Two clamps hold a rear radar and its plate, 0.4 kg together, on a drone's 28 mm crossbar; this part is the front half of one clamp. Its rear half has M4 threads 21.5 mm above and below the tube's axis, and its front face lies 0.25 mm behind that axis. The pair of clamps must keep the radar from turning on the tube under 5 g bumps, about 20 N in all, in rain and fertiliser dust; 1,000 front halves are needed a year.

Loads are small, so what matters is a grip that tightens on the tube before the halves meet. The half ends 0.25 mm short of the tube's middle, which leaves a 0.5 mm gap to its partner.

I mill it from 6061-T6 plate. The profile is the same over the whole 16 mm width, so one contour cut makes it, and 1,000 a year do not call for a die. The crown is 4 mm thick over the tube. The two ears are 5.75 mm thick and have 4.5 mm clearance holes at 21.5 mm from the axis. The 7 mm head of an M4 cap screw reaches to 25 mm, so I round the ears' outer corners by only 0.5 mm, which keeps the flat to 25.5 mm. A 3 mm round would end it at 23 mm and take about a third of the head's seat. Where ears meet crown, a 3.2 mm radius lets a 6 mm cutter pass. Flat facets with rounded corners follow the tube instead of a full round. The part is anodised, in green.

The part in build123d (millimetres):

```python
"""Green collar."""

from build123d import *

CLEAR = {3: 3.4, 4: 4.5, 5: 5.5, 6: 6.6, 8: 9, 10: 11}
CUT = Mode.SUBTRACT
BASE = (Align.CENTER, Align.CENTER, Align.MIN)
Y = Vector(0, 1, 0)
BOTH = (1, -1)
BAR_D = 28
SADDLE_WIDTH = 16
SADDLE_GAP = 0.5
COLLAR_EAR = 6


def rect(u0, u1, v0, v1, r=0, mode=Mode.ADD):
    with Locations(((u0 + u1) / 2, (v0 + v1) / 2)):
        if r:
            RectangleRounded(abs(u1 - u0), abs(v1 - v0), r, mode=mode)
        else:
            Rectangle(abs(u1 - u0), abs(v1 - v0), mode=mode)


def outline(points, r=0, mode=Mode.ADD):
    """A polygon whose corners have the radius r, or the one that a point gives as its third number."""
    if sum(a[0] * b[1] - a[1] * b[0] for a, b in zip(points, [*points[1:], points[0]])) < 0:
        points = points[::-1]
    face = Face(Wire.make_polygon([p[:2] for p in points]))
    for p in points:
        if radius := p[2] if len(p) > 2 else r:
            face = face.fillet_2d(radius, [face.vertices().sort_by_distance((*p[:2], 0))[0]])
    add(face, mode=mode)


def bosses(spots, way, d, length, mode=Mode.ADD):
    with Locations(*(Plane(tuple(p), z_dir=way) for p in spots)):
        Cylinder(d / 2, length, align=BASE, mode=mode)


def drill(spots, way, d, depth):
    bosses(spots, way, d, depth, CUT)


d = BAR_D
ear = COLLAR_EAR
foot = -SADDLE_GAP / 2

r = d / 2
with BuildPart() as part:
    with BuildSketch(Plane.YZ):
        # The ears' outer corners are rounded by 0.5 only, so that the screws' heads keep their whole seat
        outline([(foot, r + 12), (-ear, r + 12, 0.5), (-ear, r + 2, 3.2), (-r - 4, r - 4, 8), (-r - 4, 4 - r, 8), (-ear, -r - 2, 3.2), (-ear, -r - 12, 0.5), (foot, -r - 12)])
        Circle(r, mode=CUT)
        rect(0, r, -r, r, mode=CUT)
    extrude(amount=SADDLE_WIDTH / 2, both=True)
    drill([(0, -ear, k * (r + 7.5)) for k in BOTH], Y, CLEAR[4], d)

result = part.part
```
